One person lifts each full litter tub out of a sweeper by a grip across its mouth. The tub holds 25 kg of litter and weighs about 2.5 kg itself. Its two side walls are 4 mm plastic, with inner faces 256 mm apart where the grip goes, and each has a 6.6 mm hole there, the two in line across the tub.

Allow for a jerk of twice the weight. It will be held in work gloves, wet and dirty, and litter falls past it all day. The grip should also keep the tub's sides from spreading or closing. 300 a year.

The hand settles the diameter: 20 mm is comfortable to carry in a glove. At twice the weight, 540 N in the middle of 256 mm bends the bar with 35 N m. A solid 20 mm section has 785 mm³, so the stress is 44 MPa, far below what 6061-T6 bears.

A tube would be strong enough too, but a solid bar can be threaded directly. Each end has an M6 thread, 14 mm deep, for a screw through the tub's wall. The bar is sawn to 256, exactly the distance between the walls, so the screws pull them against its flat ends and it holds them apart as well as together.

Aluminium stands wet litter without a coating that gloves would wear off, and the bar adds only 0.2 kg to the lift.

The part in CadQuery (millimetres):

```python
"""Carry bar."""

import cadquery as cq

PITCH = {3: 0.5, 4: 0.7, 5: 0.8, 6: 1, 8: 1.25, 10: 1.5, 12: 1.75}
ROTO_WALL = 4
CARRY_BAR = (-52, 500, 20)
HOPPER_WAIST = 132


def tap(part, face, size, depth):
    """Blind threads, with the tap drill three pitches deeper."""
    return (
        part.faces(face).workplane()
        .hole(size, depth)
        .faces(face).workplane()
        .hole(round(size - PITCH[size], 1), depth + 3 * PITCH[size])
    )


BAR_HALF = HOPPER_WAIST - ROTO_WALL


def make_carry_bar():
    """Across a hopper's mouth, over its centre of mass."""
    bar = cq.Workplane("XY").circle(CARRY_BAR[2] / 2).extrude(BAR_HALF, both=True)
    for end in ("<Z", ">Z"):
        bar = tap(bar, end, 6, 14)
    return bar


result = make_carry_bar()
```
